A laboratory fridge has two openings from its cold room to the outside, a floor drain and a port for the customer's own probe, and both need the same stopper: 4,000 a year. Each opening is a rigid plastic tube whose bore is 13.4 at the mouth and narrows to 12 over 77.6, with a flange 28 across that stands 1.6 above the surface around it; at the drain this surface is a flat round of 54. The stopper must keep rinsing water, 70% ethanol and room air from passing at 0 to +16 °C, come out by hand without tools, and at the probe port be able to close round a thin lead.

The stopper has to seal by its own squeeze and still pull out by hand, so it is a soft TPE injection moulding.

Its shank is 10 long and tapers from 14 to 13.4. In the bore that makes it 0.6 oversize at the mouth and about 0.2 at the tip, so it starts easily and seals at the top. The shank is hollow, with walls of 2.3 to 2.8, which lets it give inward and cools evenly in the mould. A head 18 across and 2 thick stops it on the tube's flange.

A tab 9 wide reaches 19 from the centre, 5 past that flange. Since the flange stands 1.6 proud, a fingernail gets under the tab, and it still lies within the 54 round at the drain.

In the middle the head thins to a skin of 0.8, 5 across. It is closed as moulded, and the customer pierces it to pass a lead, which the TPE then grips.

The model, in CadQuery:

```python
"""Port plug."""

import cadquery as cq

# the plug, hollow from below, with its flange
plug = (
    cq.Workplane("XZ")
    .polyline([
        (4.4, -10), (6.7, -10), (7, 0), (9, 0),
        (9, 2), (0, 2), (0, 0), (4.2, 0),
    ])
    .close()
    .revolve(360, (0, 0), (0, 1))
)

# a tab to pull it by, and a skin that is pierced for a probe's lead
tab = cq.Workplane("XY").center(9, 0).slot2D(20, 9).extrude(2)
recess = (
    cq.Workplane("XZ")
    .polyline([(0, 0.8), (2.5, 0.8), (3.5, 2), (0, 2)])
    .close()
    .revolve(360, (0, 0), (0, 1))
)

result = plug.union(tab).cut(recess)
```
